Four air tubes, Ø6, stand in a sheet-metal channel beside a robot's moving quill. Above this point they form a rolling loop, and they mustn't creep. We need something to hold them to the channel.

Datum: the inner face of the channel's web, on its centre line. The web is 2 mm thick and flat for 13 mm each side. Two M3 x 10 screws come through it from the back, at y ±9.5, both at the same height. A fork on the quill passes up and down 20 mm in front of the web, so stay clear of it.

The tubes carry -1 to 8 bar and must not be pinched shut. Dry, inside a hood. 150 a year.

The tubes must be gripped but stay open, so the grip is set by a size and not by the fitter's hand. I use a saddle that bottoms on the web. Its groove is 12 mm wide and 11.4 deep for two rows of two tubes, so each is squeezed by 0.3 mm, 5 % of its diameter.

The saddle is 26 mm wide, the flat of the web, and stands 16 mm off it, which leaves 4 mm to the passing fork. The bridge over the tubes is 4.6 mm thick. Each leg is 7 mm wide with an M3 thread 9 mm deep; the 10 mm screw uses 8 of that after the web.

It is cut by laser from 8 mm 6061 plate and tapped in a jig. The groove's corners have the tubes' 3 mm radius, and so do the outer corners, since the tubes move close by.

The part in CadQuery (millimetres):

```python
"""Tube clamp. A saddle that draws the four tubes against the post's web, below the lowest place of the loop's bend."""

import math
import cadquery as cq

PITCH = {3: 0.5, 4: 0.7, 5: 0.8, 6: 1, 8: 1.25}  # metric coarse
TUBE_D = 6
TUBE_GRIP = 0.3
POST_T = 2
POST_HALF = 17
SADDLE_T = 8
SADDLE_L = 16
SADDLE_SCREW_Y = 9.5


def turned(*points):
    """The solid of revolution about Z of a profile of (radius, z) points."""
    return cq.Workplane("XZ").polyline(points).close().revolve(360, (0, 0), (0, 1))


def drill_depth(d, depth):
    """How deep the tap drill goes under a thread of that depth."""
    return depth + 3 * PITCH[d]


def tapped(d, depth):
    """A blind tapped hole from z = 0 down: the thread, the tap drill's run-on and its point."""
    core, end = (d - PITCH[d]) / 2, drill_depth(d, depth)
    return turned((0, 0), (d / 2, 0), (d / 2, -depth), (core, -depth), (core, -end), (0, -end - core * math.tan(math.radians(20))))


POST_FLAT = POST_HALF - 2 * POST_T
SADDLE_GROOVE = (2 * (TUBE_D - TUBE_GRIP), 2 * TUBE_D)

clamp = (
    cq.Workplane("XY")
    .box(SADDLE_L, 2 * POST_FLAT, SADDLE_T, centered=(False, True, False))
    .cut(cq.Workplane("XY").box(*SADDLE_GROOVE, SADDLE_T, centered=(False, True, False)))
    .edges("|Z and (not <X)")
    .fillet(TUBE_D / 2)
)

screw_hole = tapped(3, 9).rotate((0, 0, 0), (0, 1, 0), -90)
for s in (-1, 1):
    clamp = clamp.cut(screw_hole.translate((0, s * SADDLE_SCREW_Y, SADDLE_T / 2)))

result = clamp
```
